Under a drone's motor, six leads lie side by side on a flat plate, and this part must hold them down so that none can rise into the rotor's rim, which turns 12 mm above the plate at 74 mm radius. From the arm's centreline, two 8 mm supply leads lie at -8 and 1, a 3.5 mm signal lead at 9, and three 6 mm motor leads at -20, 20 and 26.5; the plate has M4 threads at ±39, 74.5 mm inward from the rotor's axis. The controller's face is 80 mm and a socket 61.5 mm from that axis; it all shakes at up to 2450 rpm in rain and dust, and 480 are needed a year.

Height decides this part: 8 mm leads under a rim at 12. A bar 10 mm high leaves 2 mm of air below the rim and 2.2 mm of roof over the thickest leads.

It is milled from acetal, which insulates and doesn't cut into the leads as they shake. The bar is 10 mm along the arm and 88 across, which fits between controller and socket.

Two steps, cut straight through from below, match the leads. One is 60 wide and 5.8 deep for the motor leads; the other, in the middle, is 25 wide and 7.8 deep for the supply leads. Each is 0.2 mm shallower than its leads, so the screws squeeze them lightly against the plate. The thin signal lead is only kept in, not gripped.

The screws are 84 mm from the rotor's axis, so their heads stand outside the turning rim.

The model, in OpenSCAD:

```openscad
// Lead bridge. Drawn with its ways up; the origin lies midway between the screws, 74.5 mm inward from the rotor's axis.

$fn = 96;

CLEAR_4 = 4.5;
BRIDGE = [10, 88, 10];
BRIDGE_R = 4;
BRIDGE_SCREW_Y = 39;
BRIDGE_NIP = 0.2;
// from the arm's centreline: plus, minus and signal; the motor leads
POD_LEAD_YS = [-8, 1, 9];
PHASE_LEAD_YS = [-20, 20, 26.5];
ARM_LEAD_D = 8;
PHASE_LEAD_D = 6;
BRIDGE_WAYS = [
    [2 * PHASE_LEAD_YS[2] + PHASE_LEAD_D + 1, PHASE_LEAD_D - BRIDGE_NIP],
    [ARM_LEAD_D - 2 * POD_LEAD_YS[0] + 1, ARM_LEAD_D - BRIDGE_NIP]
]; // width and height
eps = 0.01;

module blank() {
    linear_extrude(BRIDGE[2])
        offset(r = BRIDGE_R)
            square([BRIDGE[0] - 2 * BRIDGE_R, BRIDGE[1] - 2 * BRIDGE_R], center = true);
}

module way(width, height) {
    translate([-BRIDGE[0] / 2 - eps, -width / 2, BRIDGE[2] - height])
        cube([BRIDGE[0] + 2 * eps, width, height + eps]);
}

difference() {
    blank();
    for (w = BRIDGE_WAYS)
        way(w[0], w[1]);
    for (s = [1, -1])
        translate([0, s * BRIDGE_SCREW_Y, -eps])
            cylinder(d = CLEAR_4, h = BRIDGE[2] + 2 * eps);
}
```
